Between the wooden pad of a hand brace and the steel sleeve it turns on, this part passes a push of up to 300 N. Taking its crank-side face as datum, the sleeve's 18.5 mm shoulder bears on that face, and a 15.9 mm spigot goes through and is spread over the far side; the spigot's length can be cut to suit. The far side rests in a 50 mm recess in the pad, which has an 18 mm hole in its middle, and three 3 mm screws with 90 degree heads, 6 mm across, enter the pad on an 18 mm radius, 120 degrees apart; 10,000 a year are needed, for use in damp sheds.

A flat disc does this job, so I stamp it from 2.28 mm (13 gauge) mild steel strip and chrome it against damp. At 49 mm across it nearly fills the recess and spreads the push over as much wood as it can.

The wood's push acts at a mean radius of about 18 mm and the shoulder's edge is at 9.25 mm. That bends the disc with 300 × 8.7 / 58 = 45 N mm per mm of circumference, or about 52 MPa, well below 235 MPa.

The bore is 16 mm, an easy fit on the spigot, and leaves a 1.25 mm wide ring for the shoulder to bear on. The three holes are 3.2 mm, with countersinks that take the whole 6 mm head. The countersinks are 1.4 mm deep, so 0.88 mm of straight hole remains beneath.

The part in CadQuery (millimetres):

```python
"""Flange."""

from math import cos, radians, sin
import cadquery as cq

FLANGE_D = 49
FLANGE_T = 2.28  # 13 gauge sheet
SCREW_CIRCLE_R, SCREW_ANGLES = 18, (60, 180, 300)
WOOD_SCREW_D = 3
SCREW_HOLE_D = 3.2
FLANGE_BORE = 16


def polar(r, angle, about=(0, 0)):
    return about[0] + r * cos(radians(angle)), about[1] + r * sin(radians(angle))


flange = (
    cq.Workplane("XY")
    .circle(FLANGE_D / 2)
    .circle(FLANGE_BORE / 2)
    .extrude(-FLANGE_T)
    .pushPoints([polar(SCREW_CIRCLE_R, a) for a in SCREW_ANGLES])
    .cskHole(SCREW_HOLE_D, 2 * WOOD_SCREW_D, 90)
)

result = flange
```
